We need 1,600 a year of the case for a spring balancer on a robot arm. It joins the closed head at one end to the end wall that the springs push against, and keeps dirt off them.

From the head's joint face at zero, the end wall's flange closes the case at 540 mm. The head enters with a spigot 193.8 mm across and 8 mm long. The end wall has a thread M196 × 2 from 520 to 536 mm. Inside, a piston 188 mm across moves without touching, with a spring 180 mm across behind it. The robot's arm passes 113 mm from the centreline.

The springs pull the two ends apart with up to 9.7 kN, and never with less than 4.3 kN, in a dusty welding hall.

Strength hardly matters here. The thinnest ring, under the thread, is 4 mm thick and about 200 mm across, so 9.7 kN gives 9,700/2,513 mm² = 4 MPa. What counts is a wall that takes a thread and a weld. I saw the case from S355 tube, 204 mm outside with a 5 mm wall, and face both ends to 540 mm.

The 194 mm bore fits the head's spigot and leaves the piston 3 mm all round. The head is welded on, since that end never has to open. The other end is threaded, so the springs can go in after welding and painting. But the same thread lets anyone with a spanner open the case, and the springs then throw the end wall out, since they push on it with at least 4.3 kN even off the robot. A plain tube gives no warning of this, so I have a label of anodised aluminium foil, 100 × 50 mm, glued on outside beside the thread, on the side away from the arm: "Loaded springs. Open only under a press." It goes on after painting and before the springs go in.

At that end the bore opens to 196 mm over the last 26 mm. The thread takes 23 mm of this and the rest is run-out for the tool. Outside, 11 mm remain to the passing arm.

The model, in FreeCAD:

```python
"""Balancer tube. The head's joint face, zero in the brief, lies at z = 52 here, and the threaded end at z = 592."""

import FreeCAD as App
import Part
from FreeCAD import Vector

BALANCER_D, BALANCER_WALL, BALANCER_SPAN = 204, 5, (52, 592)
WALL_SEAT = 572
WALL_THREAD = 196  # a label glued on outside, beside the thread, warns of the loaded springs


def disc_prism(d, z0, z1):
    return Part.makeCylinder(d / 2, z1 - z0, Vector(0, 0, z0))


def sleeve(outside, z0, z1, chamfer=0.5):
    """A turned piece, with a lead-in chamfer on every outside corner."""
    body = disc_prism(outside, z0, z1)
    rims = [e for e in body.Edges if isinstance(e.Curve, Part.Circle)]
    return body.makeChamfer(chamfer, rims)


part = sleeve(BALANCER_D, *BALANCER_SPAN)
part = part.cut(disc_prism(BALANCER_D - 2 * BALANCER_WALL, *BALANCER_SPAN))
part = part.cut(disc_prism(WALL_THREAD, WALL_SEAT - 6, BALANCER_SPAN[1]))

result = part.removeSplitter()
Part.show(result)
```
